- At the front end of its travel, the carriage that feeds tubes into a laser cutter must meet a firm stop. This piece holds the stop's rubber buffer.
- Datum: inner face and top of a steel hollow beam that runs along the travel. The beam is 250 mm high with 8 mm walls and 12 mm corner radii.
- Buffer: 45 mm across, with an M8 stud 10 mm long. Its axis is parallel to the beam, 84 mm inward from the face and 82 mm above the top.
- Way bellows lie on the beam. They reach 27 mm inward past its face and 83 mm up.
- A swinging tube support passes 112 mm inward from the face.
- Load: 8 kN along the buffer's axis, in a rare overrun.
- 100 a year, indoors.

The buffer sits above the beam and to one side, with bellows in between, so the stop has to reach inward first and then up. One flat plate can do that without a joint. I laser-cut it from 25 mm S235, weld its edge to the beam's inner face and tap it M8 right through.

The welded edge is 125 mm long and ends 15 mm below the beam's top, on the flat of the face. The upright part is 75 mm wide. It clears the bellows by 4 mm and ends 106 mm from the face, 6 mm short of the tube support.

The load acts across the plate, so thickness counts. The weakest section runs from the inner corner to the slanted lower edge and is about 70 mm long. There 8 kN at 105 mm gives 116 MPa in bending, and about 140 MPa with the twist. A 10 mm radius eases that corner.

The model, in CadQuery:

```python
"""Feed stop.

X runs along the beam, Y inward and Z up from the floor. The beam's inner face is at y = -195, its top at z = 460.
"""

import cadquery as cq

BUFFER = 50
BUFFER_STUD = 8
GUIDE_30_BLOCK_L = 98
RUN_OUT = 40
TBED_IN = 195
TBED_Z1 = 460
U_RAIL = (-2960, 3840)
U_BELLOWS_Y = 254
U_BELLOWS_W = 172
RUNG_Z = 340
FEEDER_X = 1680
U_BLOCK_XS = (-520, -70)


def travel(span, blocks):
    """How far a slide runs before it meets its buffers."""
    margin = GUIDE_30_BLOCK_L / 2 + RUN_OUT
    return [span[0] - min(blocks) + margin, span[1] - max(blocks) - margin]


FRONT_STOP_T = 25
U_BLOCKS = [FEEDER_X + x for x in U_BLOCK_XS]
U_RANGE = travel(U_RAIL, U_BLOCKS)
FEED_FRONT_BUFFER = (FEEDER_X + U_RANGE[1] + BUFFER, -111, 542)

x, y, z = FEED_FRONT_BUFFER
inside = U_BELLOWS_W / 2 - U_BELLOWS_Y + 4

stop = (
    cq.Workplane("YZ", origin=(x, 0, 0))
    .polyline([
        (-TBED_IN, RUNG_Z - 20),
        (y + 22, TBED_Z1 - 40),
        (y + 22, z + 24),
        (inside, z + 24),
        (inside, TBED_Z1 - 15),
        (-TBED_IN, TBED_Z1 - 15),
    ])
    .close()
    .extrude(FRONT_STOP_T)
    .edges("|X and (not <Y)")
    .fillet(10)
)
stud_hole = cq.Workplane("YZ", origin=FEED_FRONT_BUFFER).circle(BUFFER_STUD / 2).extrude(FRONT_STOP_T)

result = stop.cut(stud_hole)
```
